- Backbone of a pipe crawler; carries every other unit and keeps water out (IP67). Datum: underside centre; x right, y forward, z up; mm.
- Side plates 267×57 close x ±21.5: M3 screws 3.5 inside edge, eight at 30 pitch top and bottom, three per end; dowels y ±90, z 3.5/53.5, low left from outside.
- Axles: y ±113, z 21; bevel wheels Ø24.7, x −12 to −21.
- Gearmotors Ø28×81 inward from y ±86.5, x −7, z 21; brackets at x 7.5, y ±92.5 (M3 z 17.5/24.5, dowels z 13/29).
- Board: M3 at x 12.5, y ±64, z 15/42. Clips: x 7.5, y ±92.5, z 36.5.
- Roof arms: M3, x ±9.5, y ±66/83.75/101.5.
- Rear: tow M3 x ±7.5, z 11.5/26, 490 N; M8×1 connector, z 46.5, seated 7 deep.
- Front: camera stem Ø14, z 36; M5 test plug, z 16; cover M3 x ±15, z 9/48.
- 200 a year.

At 200 a year a casting tool would not pay, so I mill the frame from one block of 6061-T6 and anodise it. It is hollowed from both sides, which leaves 5 mm ribs between x 7.5 and 12.5. The motor brackets stand on their left face and the board on their right.

The left side is 29 mm deep, so its corners have a 6.5 mm radius that a 12 mm cutter can follow. A 28 mm motor at z 21 reaches down to z 7, so a trough goes to z 6.5 behind the 9.5 mm sill.

That sill holds the screws and, inside them, an O-ring groove 2.5 wide and 1.35 deep, with about 1 mm of land between. The groove swings out around each axle, so that a 25.5 mm pocket for the bevel wheel stays within the seal.

Roof and end walls are 10 and 10.5 mm thick, and the 8 mm blind screw holes do not break through.

The part in build123d (millimetres):

```python
"""Frame."""

from math import hypot
from build123d import *

TAP_DRILL = {3: 2.5, 4: 3.3, 5: 4.2, 8: 7}
CLEAR = {3: 3.4, 5: 5.2}
THREAD_DEPTH, DRILL_DEPTH = 7, 8  # blind M3 holes
DOWEL_PRESS_D = 2.98
LEAD = 0.3
BODY_L = 267
BODY_H = 57
BODY_R = 3.5
FRAME_W = 43
GLAND_W = 2.5
GLAND_DEPTH = 1.35
GLAND_INSET, GLAND_R, GLAND_AXLE_R, GLAND_BLEND = 7.2, 13, 14.9, 6  # the groove's middle line runs inside the screws and round the bevel wheels
SCREW_PITCH, SCREWS_IN_ROW = 30, 8
WHEELBASE, AXLE_H = 226, 21
WALL, END_WALL, ROOF, END_ROOF, CAVITY_R = 9.5, 10.5, 10, 16, 6.5
RIB_X, RIB_T, RIB_W = 7.5, 5, 9  # ribs that tie roof to floor and carry motors and board
TROUGH_X, TROUGH_FLOOR, TROUGH_R = (-18.5, 1.5), 6.5, 10  # the motors lie in a trough behind the sealing face
GEAR_POCKET_D, GEAR_POCKET_X = 25.5, -10.2
PLATE_DOWEL_Y = 90
PLATE_DOWEL_DEPTH = 6
POCKET_W, POCKET_DEPTH, POCKET_H, POCKET_R, POCKET_FLOOR_R, POCKET_CHAMFER = 24, 7, 21, 3.5, 2, 0.7
CONNECTOR_H = 46.5
CONNECTOR_D = 8
CONNECTOR_STUD = 8
CONNECTOR_THREAD = 11
CONNECTOR_DRILL = 17
TEST_PLUG_H, TEST_SEAT_D, TEST_PORT_L = 16, 7.6, 12.5  # M5 port in the front face, for a leak test at 0.3 bar of vacuum
SMALL_GLAND = 0.75
AXLE_Y = WHEELBASE / 2
CORNER_Y = BODY_L / 2 - BODY_R
ROW_SCREWS = [((i - (SCREWS_IN_ROW - 1) / 2) * SCREW_PITCH, h) for h in (BODY_R, BODY_H - BODY_R) for i in range(SCREWS_IN_ROW)]
NOTCH_SCREWS = [(y, h) for y in (-CORNER_Y, CORNER_Y) for h in (BODY_R, BODY_H / 2, BODY_H - BODY_R)]
SIDE_SCREWS = ROW_SCREWS + NOTCH_SCREWS
PLATE_DOWELS = [(-PLATE_DOWEL_Y, BODY_R), (PLATE_DOWEL_Y, BODY_H - BODY_R)]
AXLES = [(y, AXLE_H) for y in (-AXLE_Y, AXLE_Y)]
TOW_SCREWS = [(x, h) for x in (-7.5, 7.5) for h in (11.5, 26)]
NOSE_SCREWS = [(x, BODY_H / 2 + v) for x in (-15, 15) for v in (-19.5, 19.5)]
CAMERA_H = 36
CAMERA_BORE_D = 14
CAMERA_STEM_L = 16
CAMERA_SEAT_D = 17.8
CAMERA_GLAND = 1.15
BEARING_FLANGE = (16.5, 0.8)
PINION_SHOULDER = 13.7
BRACKET_T = 12
FOOT_SCREW_SPAN = 7
FOOT_DOWEL_SPAN = 16
MOTOR_FACE = PINION_SHOULDER + BEARING_FLANGE[1] + BRACKET_T  # from the axle
MOTOR_Y = AXLE_Y - MOTOR_FACE
FOOT_Y = MOTOR_Y + BRACKET_T / 2
FOOT_SCREWS = [(y, AXLE_H + s * FOOT_SCREW_SPAN / 2) for y in (-FOOT_Y, FOOT_Y) for s in (-1, 1)]
FOOT_DOWELS = [(y, AXLE_H + s * FOOT_DOWEL_SPAN / 2) for y in (-FOOT_Y, FOOT_Y) for s in (-1, 1)]
PIVOT_Y = 93.5
BASE_SCREW_X, STOP_SCREW_Y, BASE_SCREW_Y = 9.5, -8, 27.5
BASE_HOLES = [(x, y) for y in (STOP_SCREW_Y, (STOP_SCREW_Y + BASE_SCREW_Y) / 2, BASE_SCREW_Y) for x in (-BASE_SCREW_X, BASE_SCREW_X)]
ROOF_SCREWS = [(x, side * (y - PIVOT_Y)) for side in (1, -1) for x, y in BASE_HOLES]
BOARD_HOLE_SPAN = (128, 27)
CLIP_H = 36.5
CLIP_SCREWS = [(y, CLIP_H) for y in (-FOOT_Y, FOOT_Y)]
BOARD_HOLES = [(u * BOARD_HOLE_SPAN[0] / 2, v * BOARD_HOLE_SPAN[1] / 2) for u in (-1, 1) for v in (-1, 1)]
STANDOFFS = [(u, BODY_H / 2 + v) for u, v in BOARD_HOLES]
DOWN = (Align.CENTER, Align.CENTER, Align.MAX)


def blind_thread(d, thread, drill):
    """The room of a blind tapped hole that goes down from z = 0."""
    with BuildPart(mode=Mode.PRIVATE) as hole:
        Cylinder(d / 2, thread, align=DOWN)
        Cylinder(TAP_DRILL[d] / 2, drill, align=DOWN)
    return hole.part


def body_outline():
    with BuildSketch() as outline:
        with Locations((0, BODY_H / 2)):
            RectangleRounded(BODY_L, BODY_H, BODY_R)
    return outline.sketch


def gland_outline(out=0.0):
    """What the middle line of the O-ring's groove encloses, or a line so much further out."""
    with BuildSketch() as gland:
        with Locations((0, BODY_H / 2)):
            RectangleRounded(BODY_L - 2 * (GLAND_INSET - out), BODY_H - 2 * (GLAND_INSET - out), GLAND_R + out)
        with Locations(*AXLES):
            Circle(GLAND_AXLE_R + out)
        fillet([v for v in gland.vertices() if abs(hypot(abs(v.X) - AXLE_Y, v.Y - AXLE_H) - GLAND_AXLE_R - out) < 0.001], GLAND_BLEND - out)
    return gland.sketch


def bays(spans):
    """Rounded openings (y from, y to, roof thickness) that stand on the frame's floor."""
    with BuildSketch() as opening:
        for start, end, roof in spans:
            with Locations(((start + end) / 2, (WALL + BODY_H - roof) / 2)):
                RectangleRounded(abs(end - start), BODY_H - WALL - roof, CAVITY_R)
    return opening.sketch


INSIDE_Y, BOARD_RIB_Y = BODY_L / 2 - END_WALL, BOARD_HOLE_SPAN[0] / 2
BOSS_Y = BODY_L / 2 - POCKET_DEPTH - CONNECTOR_STUD  # under the roof the end walls hold the connector's whole thread
CAVITY = [(-INSIDE_Y, INSIDE_Y, END_ROOF), (-BOSS_Y, BOSS_Y, ROOF)]
WINDOWS = [(RIB_W / 2 - BOARD_RIB_Y, BOARD_RIB_Y - RIB_W / 2, ROOF), *[(s * (MOTOR_Y + BRACKET_T), s * INSIDE_Y, END_ROOF) for s in (-1, 1)],
           *[(s * (BOARD_RIB_Y + RIB_W / 2), s * MOTOR_Y, ROOF) for s in (-1, 1)]]

left, right = Plane.YZ.offset(-FRAME_W / 2), Plane.YZ.offset(FRAME_W / 2)
rear, front, roof = Plane.XZ.offset(BODY_L / 2), Plane((0, BODY_L / 2, 0), (-1, 0, 0), (0, 1, 0)), Plane.XY.offset(BODY_H)
tapped = blind_thread(3, THREAD_DEPTH, DRILL_DEPTH)
with BuildPart(mode=Mode.PRIVATE) as pocket:
    with BuildSketch(roof.offset(1)):
        with Locations((0, -BODY_L / 2)):
            RectangleRounded(POCKET_W, 2 * POCKET_DEPTH, POCKET_R)
    extrude(amount=-POCKET_H - 1)
    fillet(pocket.edges().group_by(Axis.Z)[0], POCKET_FLOOR_R)
with BuildPart(mode=Mode.PRIVATE) as mouth:
    for depth, more in ((0, POCKET_CHAMFER), (2 * POCKET_CHAMFER, -POCKET_CHAMFER)):
        with BuildSketch(rear.offset(-depth)):
            with Locations((0, BODY_H)):
                RectangleRounded(POCKET_W + 2 * more, 2 * (POCKET_H + more), POCKET_FLOOR_R + more)
    loft(ruled=True)
with BuildPart() as frame:
    extrude(left * body_outline(), amount=FRAME_W, dir=(1, 0, 0))
    chamfer(frame.edges().group_by(Axis.X)[0] + frame.edges().group_by(Axis.X)[-1], LEAD)
    # cavity from both sides, windows between the ribs, room for the bevel wheels and the motors
    extrude(left * bays(CAVITY), amount=FRAME_W / 2 + RIB_X, dir=(1, 0, 0), mode=Mode.SUBTRACT)
    extrude(right * bays(CAVITY), amount=FRAME_W / 2 - RIB_X - RIB_T, dir=(-1, 0, 0), mode=Mode.SUBTRACT)
    extrude(left * bays(WINDOWS), amount=FRAME_W, dir=(1, 0, 0), mode=Mode.SUBTRACT)
    with BuildSketch(left):
        with Locations(*AXLES):
            Circle(GEAR_POCKET_D / 2)
    extrude(amount=FRAME_W / 2 + GEAR_POCKET_X, mode=Mode.SUBTRACT)
    with BuildSketch(Plane.YZ.offset(TROUGH_X[0])):
        with Locations((0, TROUGH_FLOOR + TROUGH_R)):
            SlotCenterToCenter(2 * MOTOR_Y, 2 * TROUGH_R)
    extrude(amount=TROUGH_X[1] - TROUGH_X[0], mode=Mode.SUBTRACT)
    # O-ring grooves, side plate screws and dowels
    for face in (right, Plane(left.origin, (0, -1, 0), (-1, 0, 0))):
        with BuildSketch(face):
            add(gland_outline(GLAND_W / 2))
            add(gland_outline(-GLAND_W / 2), mode=Mode.SUBTRACT)
        extrude(amount=-GLAND_DEPTH, mode=Mode.SUBTRACT)
        with Locations(face):
            with Locations(*SIDE_SCREWS):
                add(tapped, mode=Mode.SUBTRACT)
            with Locations(*PLATE_DOWELS):
                Hole(DOWEL_PRESS_D / 2, PLATE_DOWEL_DEPTH + 1)
    # motor brackets, standoffs and cable clips
    with BuildSketch(Plane.YZ.offset(RIB_X)):
        with Locations(*STANDOFFS, *CLIP_SCREWS):
            Circle(3 / 2)
        with Locations(*FOOT_SCREWS):
            Circle(CLEAR[3] / 2)
        with Locations(*FOOT_DOWELS):
            Circle(DOWEL_PRESS_D / 2)
    extrude(amount=RIB_T, mode=Mode.SUBTRACT)
    # arm bases
    with Locations(roof), Locations(*ROOF_SCREWS):
        add(tapped, mode=Mode.SUBTRACT)
    # connector pocket, connector and tow bracket
    add([pocket.part, mouth.part], mode=Mode.SUBTRACT)
    with Locations(rear.offset(-POCKET_DEPTH)), Locations((0, CONNECTOR_H)):
        add(blind_thread(CONNECTOR_D, CONNECTOR_THREAD, CONNECTOR_DRILL), mode=Mode.SUBTRACT)
    with Locations(rear), Locations(*TOW_SCREWS):
        add(tapped, mode=Mode.SUBTRACT)
    # camera, front cover and leak-test port
    with Locations(front):
        with Locations((0, CAMERA_H)):
            CounterBoreHole(CAMERA_BORE_D / 2, CAMERA_SEAT_D / 2, CAMERA_GLAND, CAMERA_STEM_L + 1)
        with Locations(*NOSE_SCREWS):
            add(tapped, mode=Mode.SUBTRACT)
        with Locations((0, TEST_PLUG_H)):
            CounterBoreHole(5 / 2, TEST_SEAT_D / 2, SMALL_GLAND, TEST_PORT_L)

result = frame.part
```
